The nose of our robotic mower rides on castors that swivel freely and drop 10 mm when it is lifted; a sensor notices the drop. You are designing the upright pin of a castor.

Heights are in mm above the ground, with the mower standing on it.
- A plastic fork holds the pin's lower end between 84 and 98. It must neither turn nor pull off. The wheel's room starts below 82.
- Two fixed plain bushes, bore 8.05, guide the pin. Their outer flange faces are at 100 and 132, and the lower one carries the nose.
- A magnet, 6 across and 3 thick, rides on top, with its upper face at 151. A closed cap lies 0.6 above it. From 144 up the room is 11.7 wide at its narrowest.

Worst load: the mower pushes a jammed castor with 50 N, acting at the ground. Always damp; 40,000 a year.

Bending decides the diameter. The push of 50 N acts 100 mm below the lower bush, which makes 5 N m. In the 7.92 mm shank that is about 100 MPa, acceptable for stainless steel 304, which also stands the damp.

The pin is headed from wire. A 12 mm collar, 2 mm thick, is upset where the fork ends, and its top face carries the nose on the lower bush at 100 mm. The fork is moulded round the 8 mm thick end below the collar, which is to be knurled for hold; the knurl isn't drawn.

A groove at 142 mm takes a 7 mm E-clip. When the nose is lifted the pin falls until the clip meets the upper bush at 132 mm: the 10 mm drop.

The top end, at 150 mm, has a pocket 6.08 mm across and 2 mm deep. The magnet is glued in and stands 1 mm out, at 151 mm. The steel left round it is 0.9 mm thick.

CAD program (build123d, mm):

```python
"""Castor stem."""

from build123d import *

STEM_D = 8
CROWN_Z = 84
FORK_TOP = 98
MOUNT_Z = (101, 131)
CASTOR_DROP, STEM_TOP = 10, 150


def turned(profile, arc=360, start=0):
    """A body of revolution about z from (radius, z) points."""
    with BuildPart() as body:
        with BuildSketch(Plane.XZ):
            with BuildLine():
                Polyline(profile, close=True)
            make_face()
        revolve(axis=Axis.Z, revolution_arc=arc)
    return Rot(0, 0, start) * body.part


STEM_CLIP = (7, 14, 0.9)
STEM_GROOVE_Z = MOUNT_Z[1] + 1 + CASTOR_DROP
STEM_R, COLLAR_D, MAGNET_SEAT = STEM_D / 2 - 0.04, 12, 6.08
STEM_PROFILE = [(0, CROWN_Z - 1), (STEM_R - 0.6, CROWN_Z - 1), (STEM_D / 2, CROWN_Z), (STEM_D / 2, FORK_TOP), (COLLAR_D / 2, FORK_TOP), (COLLAR_D / 2, FORK_TOP + 2), (STEM_R, FORK_TOP + 2), (STEM_R, STEM_TOP - 0.3), (STEM_R - 0.3, STEM_TOP), (MAGNET_SEAT / 2, STEM_TOP), (MAGNET_SEAT / 2, STEM_TOP - 2), (0, STEM_TOP - 2)]


def clip_groove(clip, z):
    d, _, t = clip
    return turned([(d / 2, z), (d, z), (d, z + t + 0.05), (d / 2, z + t + 0.05)])


with BuildPart() as stem:
    add(turned(STEM_PROFILE))
    add(clip_groove(STEM_CLIP, STEM_GROOVE_Z), mode=Mode.SUBTRACT)

result = stem.part
```
